- Job: carry fibre patch cords overhead, laid in from above, in a clear space at least 115 mm wide and 95 mm deep.
- Datum: bracket face (height 0) and the vertical centre plane.
- Brackets: M10 screws from below, 27.5 mm each side of centre, anywhere along the length, reaching up to 14 mm high.
- Couplers: M10 bolts from each side at height 92 mm, clamping on planes 78.75 mm from centre. Their shell fits round a body 127.5 mm wide.
- Fasteners: square nuts or heads, 17 × 17 × 5 mm, fed from the ends; they must not turn. Pull: 1,000 N each.
- Snap cover: hooks catch at height 114 mm, 133.5 mm across; top edge at 117 mm.
- Load: 39 kg/m on brackets 900 mm apart; 20 N sideways on the top edge, moving it 2 mm at most.
- Length 1,219.2 mm, sawn shorter on site; 3.5 kg at most.
- Indoors to 50 °C, UL 94 V-0, yellow, no earth bond.
- 20,000 a year.

Fixings anywhere along a length that gets sawn on site call for one constant section with continuous slots. I extrude it in yellow V-0 rigid PVC, which needs no earth bond, and saw it square.

The trough has 4.5 mm walls and floor. Its lower corners are R12 inside and R15 outside, so they are thickest where a sideways pull bends the wall most.

Four equal rails, 25 × 15 mm, hold the fasteners. Legs 18 mm apart stop a 17 mm square from turning, and a 12 mm mouth passes the M10 shank. Ribs 5.5 mm behind the flanges keep the 5 mm nut within the screw's reach. Only 3 mm is left behind them, so a nut cannot be fed in there. The side rails also stiffen the walls near their free edges.

Lips turned 3 mm outward take the cover's hooks and leave the cord side flush.

The sideways pull at 50 °C sets the thickness. With walls and floor of 3.75 mm I estimate 2.0 mm at the top edge at room temperature, but PVC is about a fifth less stiff at 50 °C, which gives 2.0 / 0.8 = 2.5 mm, 0.5 mm too much. Even if stiffness grows only with the square of the thickness, since the rails don't grow with it, the edge of the 4.5 mm trough moves about 2.5 × (3.75 / 4.5)² = 1.7 mm there. The extra thickness lies inward, so couplers and cover fit the same outside. The clear space is 118.5 × 97.5 mm and the weight about 3.4 kg, both within the brief.

CAD program (FreeCAD, mm):

```python
"""Channel."""

import FreeCAD as App
import Part
from FreeCAD import Vector

LENGTH = 1219.2
WIDTH = 157.5                   # over the side rails
HEIGHT = 117                    # over the bottom rails
CORD_W = 118.5                  # between the walls, nominally 120: leaves them 4.5 thick, to hold a side load at 50 C
CORNER_R = 12                   # inside the trough
HEEL_R = 15                     # outside it: the corner is a little thicker, where a side load bends the wall most
RAIL_W = 25
RAIL_H = 15
RAIL_T = 3.5                    # legs and flanges; 18 between the legs keeps a head or nut of 17 square from turning
RAIL_PITCH = 55                 # between the bottom rails
RAIL_DROP = 25                  # from the top edge to the middle of a side rail
MOUTH = 12                      # between the flanges: passes a shank up to M10
HEAD_ROOM = 5.5                 # between flange and rib, for a DIN 562 M10 square nut, 17 x 5, or a bolt head of that size
HEAD_R = 0.5                    # round the head and where it bears, so that it slides and seats flat
RIB_H = 3                       # the ribs keep the head up against the flanges, and a screw's tip passes between them
RIB_T = 3                       # leaves too little room behind the ribs for a head to go in there
LIP_OUT = 3
LIP_H = 3
EDGE_R = 1                      # on the other edges of lips, flanges and ribs
ROOT_R = 1.5                    # where a rail meets the trough
OUTSIDE = WIDTH / 2 - RAIL_H    # the faces of a wall, from the middle
INSIDE = CORD_W / 2
WALL = OUTSIDE - INSIDE
FLOOR_Z = RAIL_H + WALL
LIP_Z = HEIGHT - LIP_H
POCKET_W = RAIL_W - 2 * RAIL_T  # between the legs
POCKET_H = RAIL_H - RAIL_T
SIDE_RAIL_Z = HEIGHT - RAIL_DROP


def extrusion(points):
    """A profile of (y, z) points, extruded over the length."""
    outline = [Vector(-LENGTH / 2, y, z) for y, z in points]
    return Part.Face(Part.makePolygon(outline + outline[:1])).extrude(Vector(LENGTH, 0, 0))


def lengthwise(body):
    """The lengthwise edges of a body; all others are far shorter."""
    return [e for e in body.Edges if e.Length > LENGTH / 2]


def corners(body, across, up):
    """The lengthwise edges of a body that lie between two widths and two heights."""
    return [
        e for e in lengthwise(body)
        if across[0] <= round(e.CenterOfMass.y, 3) <= across[1] and up[0] <= round(e.CenterOfMass.z, 3) <= up[1]
    ]


def beside_head(edge):
    """Whether an edge of a rail lies on the head's seat, between flange and rib."""
    return -POCKET_H <= round(edge.CenterOfMass.z, 3) <= HEAD_ROOM - POCKET_H


def rail_body():
    """Two legs that hang from the XY plane, each with a rib and a flange turned inward."""
    rib_z = HEAD_ROOM - POCKET_H
    leg = extrusion([
        (POCKET_W / 2, 0), (RAIL_W / 2, 0), (RAIL_W / 2, -RAIL_H), (MOUTH / 2, -RAIL_H),
        (MOUTH / 2, -POCKET_H), (POCKET_W / 2, -POCKET_H), (POCKET_W / 2, rib_z),
        (POCKET_W / 2 - RIB_H, rib_z), (POCKET_W / 2 - RIB_H, rib_z + RIB_T), (POCKET_W / 2, rib_z + RIB_T),
    ])
    leg = leg.makeFillet(
        EDGE_R, [e for e in lengthwise(leg) if e.CenterOfMass.z < -ROOT_R and not beside_head(e)]
    )
    leg = leg.makeFillet(HEAD_R, [e for e in lengthwise(leg) if beside_head(e)])
    return leg.fuse(leg.mirror(Vector(0, 0, 0), Vector(0, 1, 0)))


rail = rail_body()

# Half of the trough: floor, corner, wall and lip
channel = extrusion([
    (0, RAIL_H), (OUTSIDE, RAIL_H), (OUTSIDE, LIP_Z), (OUTSIDE + LIP_OUT, LIP_Z),
    (OUTSIDE + LIP_OUT, HEIGHT), (INSIDE, HEIGHT), (INSIDE, FLOOR_Z), (0, FLOOR_Z),
])
channel = channel.makeFillet(HEEL_R, corners(channel, (OUTSIDE, OUTSIDE), (RAIL_H, RAIL_H)))
channel = channel.makeFillet(CORNER_R, corners(channel, (INSIDE, INSIDE), (FLOOR_Z, FLOOR_Z)))
channel = channel.makeFillet(EDGE_R, corners(channel, (INSIDE, OUTSIDE + LIP_OUT), (LIP_Z, HEIGHT)))

# Side rail, blended into the wall
side_rail = rail.rotated(Vector(0, 0, 0), Vector(1, 0, 0), 90).translated(Vector(0, OUTSIDE, SIDE_RAIL_Z))
channel = channel.fuse(side_rail).removeSplitter()
channel = channel.makeFillet(
    ROOT_R, corners(channel, (OUTSIDE, OUTSIDE), (SIDE_RAIL_Z - RAIL_W / 2, SIDE_RAIL_Z + RAIL_W / 2))
)

# Bottom rail, blended into the floor
channel = channel.fuse(rail.translated(Vector(0, RAIL_PITCH / 2, RAIL_H))).removeSplitter()
channel = channel.makeFillet(
    ROOT_R, corners(channel, ((RAIL_PITCH - RAIL_W) / 2, (RAIL_PITCH + RAIL_W) / 2), (RAIL_H, RAIL_H))
)

result = channel.fuse(channel.mirror(Vector(0, 0, 0), Vector(0, 1, 0))).removeSplitter()
Part.show(result)
```
